- Passes a gearmotor's torque to a crawler's wheel gear: 6.7 N m at most, 37 rpm, both directions, in grease.
- Datum: the shoulder on the motor shaft, z toward the shaft's end.
- Shaft: 12 diameter, ending at z = 20.5, with an M5 thread in its end. It carries a 4 mm key whose top is 7.5 from the axis. The shoulder is 15 across.
- Mating gear: 54 teeth, module 1.5, 20 degrees, face from z = 11.5 to 19.5, centres 63 apart. In half the units it meets an equal 30-tooth gear instead, 45 away, face from z = 10.7 to 20.7.
- Screw heads round the shaft reach z = 3 and come within 14 of the axis.
- The housing's cover is at z = 35.
- It must not work loose when the drive reverses. Yearly need: 100.

Centres of 63 mm with a 54-tooth wheel leave 30 teeth. The tooth force is 6.7 / 0.0225 = 298 N, and over 8 mm of shared face the contact stress is about 540 MPa. That calls for hardened and tempered 42CrMo4, turned, hobbed and broached.

The teeth are 10 mm wide, from z = 10.7 to 20.7. They overlap the 8 mm gear on both sides, so small axial errors cost no contact. A 22 mm hub carries them out from the shoulder and passes 3 mm inside the screw heads. It keeps 3.2 mm of wall over the keyway.

The whole piece is 20.7 mm long and stands 0.2 mm past the shaft's end. A washer on the end screw, 15 mm across to span the 12 mm bore, thus presses on the pinion, not on the shaft, and clamps it against the shoulder. Being clamped, it can do with an ordinary keyway fit.

CAD program (FreeCAD, mm):

```python
"""Pinion. z = 0 is the teeth's inner face, 10.7 out from the shaft's shoulder; z runs toward the shaft's end.
MOTOR_SHAFT_L and the names that end in _W count from 5 behind the shoulder."""

import math
import FreeCAD as App
import Part
from FreeCAD import Vector

LEAD_IN = 0.5                   # chamfer on the bore's end at the shoulder
END_FLOAT = 0.2                 # a hub stands so far past its shaft's end, so that the end screw clamps it
MODULE, PRESSURE_ANGLE, BACKLASH = 1.5, 20, 0.08
PINION_TEETH = 30
PINION_HUB_W, PINION_B, PINION_HUB_D, MOTOR_SHAFT_L = 5, 10, 22, 25.5
PINION_END_W = MOTOR_SHAFT_L + END_FLOAT
PINION_W = PINION_END_W - PINION_B
MOTOR_SHAFT_D = 12
MOTOR_KEY_B = 4
MOTOR_KEYWAY_R = 7.8


def polar(radius, angle):
    return Vector(radius * math.cos(math.radians(angle)), radius * math.sin(math.radians(angle)), 0)


def rims(part, radius, z):
    """The round edges of one radius at one height."""
    return [e for e in part.Edges if isinstance(e.Curve, Part.Circle)
            and abs(e.Curve.Radius - radius) < 1e-4 and abs(e.Curve.Center.z - z) < 1e-4]


def keyway(width, reach, length):
    return Part.makeBox(reach, width, 2 * length, Vector(0, -width / 2, -length))


def tip_radius(teeth):
    return MODULE * (teeth / 2 + 1)


def spline(points):
    curve = Part.BSplineCurve()
    curve.interpolate(points)
    return curve.toShape()


def gear_outline(teeth):
    """Involute teeth with round roots; one tooth lies on +x."""
    pitch_r, angle = MODULE * teeth / 2, math.radians(PRESSURE_ANGLE)
    base_r, root_r, step = pitch_r * math.cos(angle), pitch_r - 1.25 * MODULE, 360 / teeth

    def half_tooth(radius):
        roll = math.acos(base_r / radius)
        return math.degrees((math.pi * MODULE / 2 - BACKLASH) / (2 * pitch_r) + math.tan(angle) - angle - math.tan(roll) + roll)

    foot_r = root_r + 0.4 * MODULE
    radii = [foot_r + (tip_radius(teeth) - foot_r) * k / 4 for k in range(5)]
    edges = []
    for at in (k * step for k in range(teeth)):
        rising, falling = ([polar(r, at + way * half_tooth(r)) for r in radii] for way in (-1, 1))
        edges += [
            spline(rising),
            Part.Arc(rising[-1], polar(radii[-1], at), falling[-1]).toShape(),
            spline(falling[::-1]),
            Part.Arc(falling[0], polar(root_r, at + step / 2), polar(foot_r, at + step - half_tooth(foot_r))).toShape(),
        ]
    return Part.Face(Part.Wire(edges))


PINION_HUB_L = PINION_W - PINION_HUB_W

pinion = gear_outline(PINION_TEETH).extrude(Vector(0, 0, PINION_B))
pinion = pinion.fuse(Part.makeCylinder(PINION_HUB_D / 2, PINION_HUB_L, Vector(0, 0, -PINION_HUB_L))).removeSplitter()
pinion = pinion.cut(Part.makeCylinder(MOTOR_SHAFT_D / 2, PINION_HUB_L + PINION_B + 2, Vector(0, 0, -PINION_HUB_L - 1)))
pinion = pinion.makeChamfer(LEAD_IN, rims(pinion, MOTOR_SHAFT_D / 2, -PINION_HUB_L))
pinion = pinion.cut(keyway(MOTOR_KEY_B, MOTOR_KEYWAY_R, MOTOR_SHAFT_L))

result = pinion
Part.show(result)
```
